Behind a welding robot's elbow a wire feeder must be carried on a level seat, with 10 kg centred 120 mm from the elbow's flat rear face; the arm's motion can double that load. The elbow offers four M8 threads at 28 mm each side of the centre line, 20 and 48 below the seat, on a pad 100 wide that ends 60 below it. The feeder's four M6 screws pass through 9 mm insulating bushes at 20 each side, 60 and 190 from the elbow, and must be able to shift 12 mm either way along the arm; a cable hook bears on a face 43 to the left, with M6 screws at 176 and 200 from the elbow, 35 below the seat. Make 500 a year for a shop with spatter.

One folded sheet gives the seat, two side walls and the feet with no welding. I use 3 mm S355, cut by laser and folded: first the feet, then the cheeks.

The channel is 92 wide. Its cheeks taper to 36 mm deep at the free end, where the bending moment has died away. The left cheek is 142 deep at the elbow and has a triangular window; the right one is 60.

Doubled, and with the feeder shifted 12 mm outward to 132 mm, the load gives 26 N m at the elbow. The upper M8 screws stand 38 mm above the feet's lower edge and pull about 340 N each (26 / (2 × 0.038)). That bends a foot over the 12 mm between screw and fold. With only half the foot's height taking it, the stress is 340 × 12 / 36 = 113 MPa, well below the 355 of the steel.

The feeder's holes are slots, 9.5 wide with 24 mm of travel, which gives the 12 mm either way. Two 6.6 mm holes in the left cheek take the hook, which lies against its inner face.

CAD program (CadQuery, mm):

```python
"""Feeder bracket.

The elbow's rear face is at y = 110 and the top of the seat at z = -104, with x = 0 on the centre line.
x points to the left, y away from the elbow and z up. The saddle is the cable hook.
"""

import math
import cadquery as cq

CLEAR = {6: 6.6, 8: 9}
ELBOW_REAR = 110
BRACKET_BOLTS = [(x, z) for x in (-28, 28) for z in (-124, -152)]
BRACKET_HALF, BRACKET_TOP, BRACKET_THICK, BRACKET_END = 46, -104, 3, 358
BRACKET_DEPTHS, BRACKET_TIP = {1: 142, -1: 60}, 36  # of its left and right cheek at the elbow, and at the far end
BRACKET_WINDOW = [(146, -198, 8), (262, -148, 5), (146, -140, 8)]
BRACKET_FOOT, BRACKET_FOOT_Z, BRACKET_SLOT = 16, (-114, -162), 24  # each cheek turns in to a foot
FEEDER_BOLTS = [(x, y) for x in (-20, 20) for y in (170, 300)]
FEEDER_BUSH_HOLE = 9.5
SADDLE_Y = 298
SADDLE_TOP = -130


def arcs(corners):
    """For each corner of an outline: where its arc starts, its middle and where it ends."""
    circles = [(complex(u, v), r) for u, v, r in corners]
    outward = []
    for (a, ra), (b, rb) in zip(circles, circles[1:] + circles[:1]):
        lean = (ra - rb) / abs(b - a)
        outward.append((b - a) / abs(b - a) * complex(lean, -math.sqrt(1 - lean * lean)))
    found = []
    for (centre, r), before, after in zip(circles, outward[-1:] + outward[:-1], outward):
        half = (before + after) / abs(before + after)
        found.append([(p.real, p.imag) for p in (centre + r * before, centre + r * half, centre + r * after)])
    return found


def outline(corners, workplane):
    """The closed outline around the corners, drawn on a workplane."""
    path = arcs(corners)
    start, middle, end = path[0]
    drawn = workplane.moveTo(*start).threePointArc(middle, end)
    for start, middle, end in path[1:]:
        drawn = drawn.lineTo(*start).threePointArc(middle, end)
    return drawn.close()


CHEEK_START = ELBOW_REAR + 2 * BRACKET_THICK
SADDLE_HOLES = [(SADDLE_Y + way * 12, SADDLE_TOP - 9) for way in (-1, 1)]


def cheek(way):
    """The lower edge of a cheek in y and z."""
    return [(CHEEK_START, BRACKET_TOP - BRACKET_DEPTHS[way]), (BRACKET_END, BRACKET_TOP - BRACKET_TIP)]


t, web, root = BRACKET_THICK, BRACKET_HALF - 2 * BRACKET_THICK, BRACKET_TOP - 2 * BRACKET_THICK
height = BRACKET_FOOT_Z[0] - BRACKET_FOOT_Z[1]
inner, outer = t * math.sqrt(0.5), 2 * t * math.sqrt(0.5)  # the middle of a bend, from its centre

# top plate with the bends to both cheeks
bracket = (
    cq.Workplane("XZ", origin=(0, BRACKET_END, 0))
    .moveTo(-BRACKET_HALF, root)
    .threePointArc((-web - outer, root + outer), (-web, BRACKET_TOP))
    .lineTo(web, BRACKET_TOP)
    .threePointArc((web + outer, root + outer), (BRACKET_HALF, root))
    .lineTo(BRACKET_HALF - t, root)
    .threePointArc((web + inner, root + inner), (web, BRACKET_TOP - t))
    .lineTo(-web, BRACKET_TOP - t)
    .threePointArc((-web - inner, root + inner), (-BRACKET_HALF + t, root))
    .close()
    .extrude(BRACKET_END - CHEEK_START)
)

for way in (-1, 1):
    bracket = bracket.union(
        cq.Workplane("YZ", origin=(way * (BRACKET_HALF - t), 0, 0))
        .polyline([(CHEEK_START, root), *cheek(way), (BRACKET_END, root)])
        .close()
        .extrude(way * t)
    )

# foot with its bend
foot = (
    cq.Workplane("XY", origin=(0, 0, BRACKET_FOOT_Z[1]))
    .moveTo(BRACKET_FOOT, ELBOW_REAR)
    .lineTo(web, ELBOW_REAR)
    .threePointArc((web + outer, CHEEK_START - outer), (BRACKET_HALF, CHEEK_START))
    .lineTo(BRACKET_HALF - t, CHEEK_START)
    .threePointArc((web + inner, CHEEK_START - inner), (web, ELBOW_REAR + t))
    .lineTo(BRACKET_FOOT, ELBOW_REAR + t)
    .close()
    .extrude(height)
)
bracket = bracket.union(foot).union(foot.mirror("YZ"))

# window in the left cheek
bracket = bracket.cut(outline(BRACKET_WINDOW, cq.Workplane("YZ")).extrude(BRACKET_HALF))

# feeder slots
bracket = bracket.cut(
    cq.Workplane("XY", origin=(0, 0, BRACKET_TOP))
    .pushPoints(FEEDER_BOLTS)
    .slot2D(BRACKET_SLOT + FEEDER_BUSH_HOLE, FEEDER_BUSH_HOLE, 90)
    .extrude(-t)
)

# elbow screws
bracket = bracket.cut(
    cq.Workplane("XZ", origin=(0, ELBOW_REAR, 0))
    .pushPoints(BRACKET_BOLTS)
    .circle(CLEAR[8] / 2)
    .extrude(-t)
)

# saddle screws
bracket = bracket.cut(
    cq.Workplane("YZ", origin=(BRACKET_HALF, 0, 0))
    .pushPoints(SADDLE_HOLES)
    .circle(CLEAR[6] / 2)
    .extrude(-t)
)

result = bracket
```
